Between a painting robot's forearm fork and its tool, this body swings about a cross axis (y) and carries the drive of the tool axis (x); both start from the point where they cross. It bolts to a reducer output at y = −30 (52 mm across, eight M5 on 32, a 12 mm centre pin and a 4 mm dowel at radius 22) whose 70 mm case reaches y = −34; it takes a bearing cartridge at y = 41 (44 mm spigot, six M4 on 52), the tool reducer at x = 72 (48 mm spigot, 22 deep, eight M4 on 71) and behind that a 38 mm bearing sleeve from x = 28.5 to 46, whose 46 mm flange fills the way from there to the reducer's spigot at x = 50. Two 32 mm bevel gears mesh in grease inside, the fork leaves 86 mm of width and 76 mm behind the axis, peak torques are 56 N m about y and 34 N m about x, the load is 10 kg, and 300 are made a year.

The body is a sealed gearbox and the last link of an arm, so it must be light and its bores true. I sand-cast it in A356 over one core and mill it from five sides.

It is 82 mm wide, which leaves 2 mm to each fork cheek. Behind the axis it is round, at 49 mm radius, so it swings freely in the 76 mm.

The body hangs between the reducer on one side and the cartridge on the other, and these must line up. The 44 mm gear room and the 12 mm pin hole are therefore cut from the same side in one set-up. The dowel gets a slot that points at the axis, so it can't fight the pin.

A 7 mm web takes the output screws; each carries 56 / 0.016 / 8 ≈ 440 N, held by friction. The nose bores are also cut together, and the 38 mm one lets a 32 mm gear pass. Grease goes in at the M10 port below, while the one above lets the air out.

The model, in build123d:

```python
"""Wrist body."""

import math
from collections import namedtuple
from functools import cache
from build123d import *

X, Y, Z = Vector(1, 0, 0), Vector(0, 1, 0), Vector(0, 0, 1)
DRAFT = math.tan(math.radians(1.3))
STOCK = 3  # on cast faces that are machined
LEAD_IN = 0.5
FIT_LEAD = (LEAD_IN, LEAD_IN)
ZERO_KEY = 6  # an axis stands at zero when a gauge key this wide enters the notches on both sides of its seam
SPIGOT_PLAY = 0.06
PITCH = {3: 0.5, 4: 0.7, 5: 0.8, 6: 1, 8: 1.25, 10: 1.5, 12: 1.75, 14: 2, 16: 2}
CLEAR = {3: 3.4, 4: 4.5, 5: 5.5, 6: 6.6, 8: 9, 10: 11, 12: 14, 14: 15.5, 16: 18}
Reducer = namedtuple("Reducer", "d flange rear body out case bolts thread bore pin port", defaults=(None, None))
SW20 = Reducer(90, 7, (70, 8), (70, 23), (52, 27), (4, 40, tuple(22.5 + 45 * k for k in range(8))), (5, 16, tuple(22.5 + 45 * k for k in range(8))), 10, 44, (4, 22, (0,)))
SW17 = Reducer(79, 8, (48, 22), (62, 31), (46, 33), (4, 35.5, tuple(22.5 + 45 * k for k in range(8))), (4, 18.5, (76, 104, 166, 194, 256, 284)), 10, 26)
CENTRE_PIN = 12  # centres the wrist body on the J5 output
LEDGE = 57
WRIST_HALF, WRIST_R, WRIST_WAIST_R, NOSE_R, WRIST_BORE = 41, 49, 44, 41, 44
J6_SEAT = Plane((72, 0, 0), Z, X)
CARTRIDGE_SCREW_R = 26
SLEEVE_D = 38
SLEEVE_FLANGE = 46
RIGHT, LEFT, UNDER = Plane.XZ, Plane((0, 0, 0), X, Y), Plane((0, 0, 0), X, -Z)


def polar(r, angles):
    return [(r * math.cos(math.radians(a)), r * math.sin(math.radians(a))) for a in angles]


def seen(place, points):
    return [tuple((place * Pos(*p)).position)[:2] for p in points]


def chain(bends):
    """A face bounded by corners [point] and arcs [start, middle, end], with straight lines between them."""
    edges = []
    for bend, following in zip(bends, bends[1:] + bends[:1]):
        if len(bend) == 3:
            edges.append(Edge.make_three_point_arc(*bend))
        if (bend[-1] - following[0]).length > 1e-6:
            edges.append(Edge.make_line(bend[-1], following[0]))
    return Face(Wire(edges))


def rounded(points):
    """A polygon, anticlockwise; a third number rounds that corner."""
    bends = []
    for before, point, after in zip(points[-1:] + points[:-1], points, points[1:] + points[:1]):
        p = Vector(*point[:2])
        if len(point) == 2:
            bends.append([p])
            continue
        a, b = (Vector(*before[:2]) - p).normalized(), (Vector(*after[:2]) - p).normalized()
        half, r = math.acos(a.dot(b)) / 2, point[2]
        bends.append([p + a * (r / math.tan(half)), p + (a + b).normalized() * (r / math.sin(half) - r), p + b * (r / math.tan(half))])
    return chain(bends)


def oblong(x0, x1, y0, y1, r):
    return rounded([(x0, y0, r), (x1, y0, r), (x1, y1, r), (x0, y1, r)])


def wrap(circles, grow=0):
    """The outline of a band drawn anticlockwise round circles (x, y, r)."""
    ways = [math.atan2(b[1] - a[1], b[0] - a[0]) - math.acos((a[2] - b[2]) / math.dist(a[:2], b[:2])) for a, b in zip(circles, circles[1:] + circles[:1])]
    bends = []
    for (x, y, r), come, go in zip(circles, ways[-1:] + ways[:-1], ways):
        turn = (go - come) % math.tau
        bends.append([Vector(x + (r + grow) * math.cos(t), y + (r + grow) * math.sin(t)) for t in (come, come + turn / 2, come + turn)])
    return chain(bends)


def lay(sketch, plane, z=0):
    return plane.offset(z).location * sketch


def prism(sketch, z0, z1, plane=Plane.XY, mode=Mode.ADD):
    extrude(lay(sketch, plane, z0), z1 - z0, dir=plane.z_dir, mode=mode)


def turned(profile, plane=Plane.XY, mode=Mode.ADD):
    """Revolves a half section (radius, z) about the plane's normal."""
    revolve(lay(lay(rounded(profile), Plane.XZ), plane), Axis(plane.origin, plane.z_dir), mode=mode)


def trim(origin, normal, pull, length=900):
    """Takes off what lies beyond a face that stands along the pull, leaving draft to both sides of the parting."""
    wedge = rounded([(-300, -300 * DRAFT), (0, 0), (300, -300 * DRAFT), (300, 400), (-300, 400)])
    prism(wedge, -length / 2, length / 2, Plane(origin, pull, pull.cross(normal)), Mode.SUBTRACT)


Seat = namedtuple("Seat", "name d top floor hole fit island at lead", defaults=(0, False, 0, ((0, 0),), FIT_LEAD))  # a round face or bore; hole: what is open before; lead: a fit's chamfer
Lead = namedtuple("Lead", "name d top at lead", defaults=(((0, 0),), FIT_LEAD))  # the chamfer of a bore that is made from the other side
Bore = namedtuple("Bore", "name d top floor at")  # finishes a bore that was roughed from the other side, in line with this side's
Pocket = namedtuple("Pocket", "name outline top floor radius")  # radius: its least inside corner
Rim = namedtuple("Rim", "name outline top floor")  # a narrow joint face along an outline
Holes = namedtuple("Holes", "name at d top depth kind", defaults=("through",))  # kind: through, blind, tap, tap through, ream, ream blind, ream through


def hole_profile(holes):
    r, depth = holes.d / 2, holes.depth
    if "through" in holes.kind:
        return [(0, -depth), (r, -depth), (r, 0), (0, 0)]
    if "blind" in holes.kind:
        return [(0, -depth - 0.6 * r), (r, -depth), (r, 0), (0, 0)]
    core, deeper = ((holes.d - PITCH[holes.d]) / 2, 2.5 * PITCH[holes.d]) if holes.kind == "tap" else (r - 0.1, 1)
    return [(0, -depth - deeper - 0.6 * core), (core, -depth - deeper), (core, -depth), (r, -depth), (r, 0), (0, 0)]


def machine(sides):
    """Cuts the features of each side, {name: (plane, features)}, from the part in hand."""
    for plane, features in sides.values():
        for f in features:
            if isinstance(f, (Pocket, Rim)):
                prism(f.outline if isinstance(f, Pocket) else Face(f.outline.outer_wire().offset_2d(20)), f.floor, f.top, plane, Mode.SUBTRACT)
                continue
            if isinstance(f, Seat):
                r, inner = f.d / 2, f.island / 2
                mouth = [(r, f.top - f.lead[1]), (r + f.lead[0], f.top)] if f.fit and f.lead else [(r, f.top)]
                profile = [(inner, f.floor), (r, f.floor), *mouth, (inner, f.top)]
            elif isinstance(f, Lead):
                wide, deep = f.lead
                profile = [(0, f.top - 2 * deep), (f.d / 2 - wide, f.top - 2 * deep), (f.d / 2 + wide, f.top), (0, f.top)]
            elif isinstance(f, Bore):
                profile = [(0, f.floor), (f.d / 2, f.floor), (f.d / 2, f.top), (0, f.top)]
            else:
                profile = [(r, f.top + z) for r, z in hole_profile(f)]
            cutter = Solid.revolve(lay(rounded(profile), Plane.XZ), 360, Axis.Z)
            with Locations(*[plane.location * Pos(*p) for p in f.at]):
                add(cutter, mode=Mode.SUBTRACT)


def case_holes(reducer):
    return polar(*reducer.case[1:])


def output_holes(reducer):
    return polar(*reducer.bolts[1:])


def pin_slot(reducer, top, place=Location()):
    """Takes the dowel that clocks a link on its reducer. It points at the axis, so that the centre pin alone centres the link."""
    d, r, (angle,) = reducer.pin
    half = (d + SPIGOT_PLAY) / 2
    return Pocket("dowel slot", place * Rot(0, 0, angle) * wrap([(r - 0.5, 0, half), (r + 0.5, 0, half)]), top, top - d - 0.5, half)


def zero_notch(x0, x1, top, floor, place=Location()):
    r = ZERO_KEY / 2 - 0.05
    return Pocket("zero notch", place * oblong(x0, x1, -ZERO_KEY / 2, ZERO_KEY / 2, r), top, floor, r)


CARTRIDGE_HOLES = polar(CARTRIDGE_SCREW_R, range(30, 360, 60))


@cache
def wrist_skin():
    with BuildPart() as skin:
        turned([(0, -46), (WRIST_R, -46), (WRIST_R, -10, 4), (WRIST_WAIST_R + 1, -5, 3), (WRIST_WAIST_R + 1, 26, 14), (36, 46), (0, 46)], LEFT)
        turned([(0, 0), (NOSE_R - 3, 0), (NOSE_R - 0.5, 50), (NOSE_R - 0.5, 78), (0, 78)], Plane.YZ)
        for way, far in ((Y, WRIST_HALF), (-Y, WRIST_HALF), (X, J6_SEAT.origin.X)):
            trim(way * (far + STOCK + 0.5), way, Z)
    return skin.part


@cache
def wrist_core():
    with BuildPart() as core:
        turned([(0, -20), (19, -20, 3), (19, 75), (0, 77)], LEFT)
        turned([(0, 0), (16, 0), (16, 52), (21, 54), (21, 105), (0, 107)], Plane.YZ)
    return core.part


WRIST_WEB = (LEDGE - SW20.out[1], 23)  # faces of the wall that the J5 output is screwed to
WRIST_PLUG = [(0, 10)], 41  # one below to fill the gear room, one above to vent it


def wrist_port(side):
    at, seat = seen(side.location, WRIST_PLUG[0]), WRIST_PLUG[1]
    return [Seat("plug seat", 20, seat + 7, seat, at=at), Holes("plug", at, 10, seat, 21, "tap through")]


def wrist_sides():
    step = SLEEVE_FLANGE - 0.2 - J6_SEAT.origin.X
    return {
        "cartridge side": (LEFT, [
            Seat("side face", 96, WRIST_HALF + 4, WRIST_HALF, 34),
            Seat("gear room", WRIST_BORE, WRIST_HALF, -WRIST_WEB[1], fit=True),
            Holes("centre pin", [(0, 0)], CENTRE_PIN, -WRIST_WEB[1], WRIST_WEB[0] - WRIST_WEB[1] + 2, "ream"),  # in line with the cartridge's bore
            Holes("cartridge screws", CARTRIDGE_HOLES, 4, WRIST_HALF, 13, "tap")]),
        "reducer side": (RIGHT, [
            Seat("side face", 110, WRIST_HALF + 4, WRIST_HALF),
            Seat("reducer room", SW20.rear[0] + 3, WRIST_HALF, WRIST_WEB[0] + 2.5),
            Seat("output seat", SW20.out[0] + 0.5, WRIST_WEB[0] + 2.5, WRIST_WEB[0]), pin_slot(SW20, WRIST_WEB[0]),
            Holes("output screws", output_holes(SW20), CLEAR[5], WRIST_WEB[0], WRIST_WEB[0] - WRIST_WEB[1])]),
        "nose": (J6_SEAT, [
            Seat("nose face", 96, 4, 0, 38),
            Seat("reducer bore", SW17.rear[0], 0, step, 28, True),
            Seat("sleeve seat", SLEEVE_D, step, -62, 28, True, lead=None),
            Holes("reducer screws", case_holes(SW17), 4, 0, 10, "tap")]),
        "top": (Plane.XY, [*wrist_port(Plane.XY), zero_notch(30, 46, 50, 45, Rot(0, 0, -90)), zero_notch(60, 77, 42, 37.5)]),
        "underside": (UNDER, wrist_port(UNDER))}


@cache
def make_wrist_body():
    with BuildPart() as wrist:
        add(wrist_skin())
        add(wrist_core(), mode=Mode.SUBTRACT)
        machine(wrist_sides())
    return wrist.part


result = make_wrist_body()
```
